This post carries the left end of a tester's beam. In mm: x 0 is its inner face, outward negative; y runs from the base's rear wall, z from the bench.
- Foot: plate at z 123.5; M8 screws from below at x -17.5, y 101, 178; 6 mm dowel at y 194.
- Beam end, 16 thick: y 150, z 551.5–750.5; M8 threads at z 595, 631, 671, 707; 6 mm dowels at z 563, 739.
- Carriage buffers, 15 across, M4: y 191, z 581, 721.
- Six cables, 6 at most, rise at y 127; five go behind the beam above z 706.
- Outside: cover strip, M3 at y 149, z 200, 360, 520, 651; signal light at y 175, z 727, M4 at (180, 708), (180, 746), (194.5, 727).
- A cable chain passes over at z 752.5.

Load: 85 N up at y 263. 60 yearly.

Stiffness matters here, not strength. The load bends the post by about 10 N m. A 35 x 122 section, less its cable channel, leans 10,400 x 527 / (69,000 x 5.1 million) = 0.000016 rad, about 0.002 mm at the load.

It is milled from 6061, so the beam's seat, buffer threads and channel come from one bar. The front edge at y 202 backs the whole buffer. The top at z 752 stays under the chain.

A channel 26 wide and 24 deep in the outer face takes the cables and leaves an 11 mm wall. A window at its top, from z 706, leads behind the beam. A side groove feeds the light.

The beam's screws are sunk 20 mm from outside, so the strip hides them with the channel. At the beam one dowel has a round hole and the other a slot, so that small errors in their spacing do not jam the joint.

The model, in CadQuery:

```python
"""Left column."""

import cadquery as cq

SHEET = 1.52
PITCH = {3: 0.5, 4: 0.7, 5: 0.8, 8: 1.25, 10: 1.5}
CLEAR = {3: 3.4, 4: 4.5, 5: 5.5, 8: 9, 10: 11}  # ISO 273 medium
CBORE = {3: (6.5, 3.4), 4: (8, 4.4), 5: (9.5, 5.4), 8: (14, 8.6)}  # for ISO 4762 heads
DOWEL_D, DOWEL_L, DOWEL_SLOT = 6, 20, (6.02, 2)  # the second dowel of a joint stands in a slot: width, free length
LEAD_IN = 0.5
BASE_H = 145
FOOT_H = 25
DECK_Z = FOOT_H + BASE_H
POST_H = 45
PLATE_T = 16  # frame plate and beam
FRAME_Z = DECK_Z - SHEET - POST_H
COLUMN_T = 35
COLUMN_Y = (80, 202)
TOP_Z = 752
BEAM_Y = 158
BEAM_Z = 651
BEAM_MID = BEAM_Y - PLATE_T / 2
BEAM_SCREWS, BEAM_DOWELS, BEAM_SINK = (-56, -20, 20, 56), (-88, 88), 20
COLUMN_SCREWS, COLUMN_DOWEL = (101, 178), 194
CHANNEL_Y, CHANNEL_W, CHANNEL_DEPTH, CHANNEL_TOP, CHANNEL_WINDOW = 127, 26, 24, 744, 38
CHANNEL_R = 7
STRIP_SCREWS = [(149, z) for z in (200, 360, 520, 651)]
LIGHT_Y = 175
LIGHT_Z = 727
LIGHT_SCREWS = [(5, 19), (5, -19), (19.5, 0)]
X_GAUGE = 140
SEAT = 1  # depth of the beam's grooves for the carriage's rails
BLOCK_15 = (34, 61.4, 39.4, 4.3, 28, 26, 5)
RIDE = BLOCK_15[4] - SEAT
CARRIAGE_T = 12


def across(size, middle=0):
    return middle - size / 2, middle + size / 2


def seat(body, face, points, d, depth):
    """An H7 bore with its lead-in."""
    return body.copyWorkplane(face).pushPoints(points).cskHole(d, d + 2 * LEAD_IN, 90, depth)


def tap(body, face, points, m, depth):
    """A blind thread, with its core drilled three pitches deeper."""
    core = round(m - PITCH[m] + 0.01, 1)
    return (
        body.copyWorkplane(face)
        .pushPoints(points).hole(m, depth)
        .pushPoints(points).hole(core, depth + 3 * PITCH[m])
    )


X_BUFFERS = [(BEAM_Y + RIDE + CARRIAGE_T / 2, z) for z in across(X_GAUGE, BEAM_Z)]
face = -COLUMN_T

# The column's faces, each with its normal out of the material
inner = cq.Workplane("YZ")  # points are (y, z)
outer = cq.Workplane(cq.Plane(origin=(face, 0, 0), xDir=(0, 0, 1), normal=(-1, 0, 0)))  # points are (z, y)
foot = cq.Workplane(cq.Plane(origin=(face / 2, 0, FRAME_Z), xDir=(0, 1, 0), normal=(0, 0, -1)))  # points are (y, 0)

column = (
    cq.Workplane("XY", origin=(face, COLUMN_Y[0], FRAME_Z))
    .box(COLUMN_T, COLUMN_Y[1] - COLUMN_Y[0], TOP_Z - FRAME_Z, centered=False)
    .edges("|Z").chamfer(1.5)
)

# Channel and its window
lo, hi = across(CHANNEL_W, CHANNEL_Y)
channel = (
    cq.Workplane("YZ", origin=(face, 0, 0))
    .moveTo(lo, 0)
    .lineTo(hi, 0)
    .lineTo(hi, CHANNEL_TOP - CHANNEL_R)
    .tangentArcPoint((-CHANNEL_R, CHANNEL_R))
    .lineTo(lo + CHANNEL_R, CHANNEL_TOP)
    .tangentArcPoint((-CHANNEL_R, -CHANNEL_R))
    .close()
    .extrude(CHANNEL_DEPTH)
)
window = (
    cq.Workplane("XY", origin=(face / 2, CHANNEL_Y, CHANNEL_TOP - CHANNEL_WINDOW / 2))
    .box(COLUMN_T, CHANNEL_W, CHANNEL_WINDOW)
    .edges("|X").fillet(CHANNEL_R)
)
column = column.cut(channel).cut(window)

# Beam joint
column = (
    column.copyWorkplane(outer)
    .pushPoints([(BEAM_Z + z, BEAM_MID) for z in BEAM_SCREWS])
    .cboreHole(CLEAR[8], CBORE[8][0], BEAM_SINK)
)
column = seat(column, inner, [(BEAM_MID, BEAM_Z + BEAM_DOWELS[0])], DOWEL_D, DOWEL_L / 2 + 1)
dowel_slot = (
    cq.Workplane("YZ")
    .center(BEAM_MID, BEAM_Z + BEAM_DOWELS[1])
    .slot2D(sum(DOWEL_SLOT), DOWEL_SLOT[0], 90)
    .extrude(-(DOWEL_L / 2 + 1))
)
column = column.cut(dowel_slot)
column = tap(column, inner, X_BUFFERS, 4, 8)

# Frame joint
column = tap(column, foot, [(y, 0) for y in COLUMN_SCREWS], 8, 17)
column = seat(column, foot, [(COLUMN_DOWEL, 0)], DOWEL_D, DOWEL_L / 2 + 1)

column = tap(column, outer, [(z, y) for y, z in STRIP_SCREWS], 3, 6.5)

# Light
lead = (
    cq.Workplane("YZ", origin=(face, 0, 0))
    .center((CHANNEL_Y + LIGHT_Y) / 2, LIGHT_Z)
    .slot2D(LIGHT_Y - CHANNEL_Y + 8, 8)
    .extrude(7)
)  # the light's lead
column = column.cut(lead)
column = tap(column, outer, [(LIGHT_Z + z, LIGHT_Y + y) for y, z in LIGHT_SCREWS], 4, 8)

result = column
```
